A disposable glue valve sits on a sliding brass plate. Tightening one star knob must both pull that plate up into place and lock it; this small part on the knob does the pulling.

Datum: face of the knob's hub; z toward the plate, in mm.

- Knob: hub 14 diameter, with an M5 stud of 0.8 pitch. The part sits on the stud, against the hub, and turns with it.
- Plate: face at z 1.5 when tight, with a 90° countersink 11 wide at that face and a 5.5 slot for the stud.
- Four turns back must free the plate.
- The plate may be pushed down with 100 N; a hand gives about 500 N along the stud.
- 300 a year, handled daily and touched by glue.

A 90° countersink wants a 45° cone. On that slope, 500 N along the stud becomes up to 500 N across it before friction, well above the 100 N that pushes the plate down.

The cone must be 11 mm wide where it meets the plate's face, at z 1.5. I start it at 12 mm on a 1 mm rim and end it at 6.6 mm, at z 3.7. It then reaches 2.2 mm into the countersink. Four turns draw it back 3.2 mm, so it clears the plate by 1 mm.

An M5 thread runs through all 3.7 mm, about four and a half turns, and threadlocker keeps it on the stud.

Stainless 303 takes the rubbing against brass and the cleaning. The part is turned, tapped and parted from bar in one go.

CAD program (build123d, mm):

```python
"""Knob cone."""

from functools import cache
from build123d import *

CONE_D, CONE_SEAT, CONE_TIP, CONE_OUT = 12, 11, 6.6, 1.5  # the knob's cone draws the plate up by its countersink, and locks it
UP, DOWN, RIGHT, LEFT, BACK, FRONT = (Vector(*v) for v in ((0, 0, 1), (0, 0, -1), (1, 0, 0), (-1, 0, 0), (0, 1, 0), (0, -1, 0)))
ORIGIN, CUT, STANDING = (0, 0, 0), Mode.SUBTRACT, (Align.CENTER, Align.CENTER, Align.MIN)


def at(point, way=UP):
    """A place whose z points that way."""
    way = Vector(way)
    return Location(Plane(Vector(*point), x_dir=BACK if abs(way.X) > 0.99 else RIGHT - way * way.X, z_dir=way))


def rod(d, length, points=(ORIGIN,), way=UP, mode=Mode.ADD):
    with Locations(*[at(p, way) for p in points]):
        Cylinder(d / 2, length, align=STANDING, mode=mode)


def turned(profile, points=(ORIGIN,), way=UP, mode=Mode.ADD):
    """Revolves a profile of (radius, height) about each point."""
    with BuildSketch(Plane.XZ) as half:
        Polygon(*profile, align=None)
    with Locations(*[at(p, way) for p in points]):
        add(revolve(half.sketch, Axis.Z, mode=Mode.PRIVATE), mode=mode)


def drill(points, way, d, depth):
    rod(d, depth, points, way, CUT)


@cache
def make_knob_cone():
    """It stands on the knob's hub."""
    r, height = CONE_D / 2, CONE_OUT + (CONE_SEAT - CONE_TIP) / 2
    with BuildPart() as cone:
        turned([(0, 0), (r, 0), (r, height - r + CONE_TIP / 2), (CONE_TIP / 2, height), (0, height)])
        drill([ORIGIN], UP, 5, height)
    return cone.part


result = make_knob_cone()
```
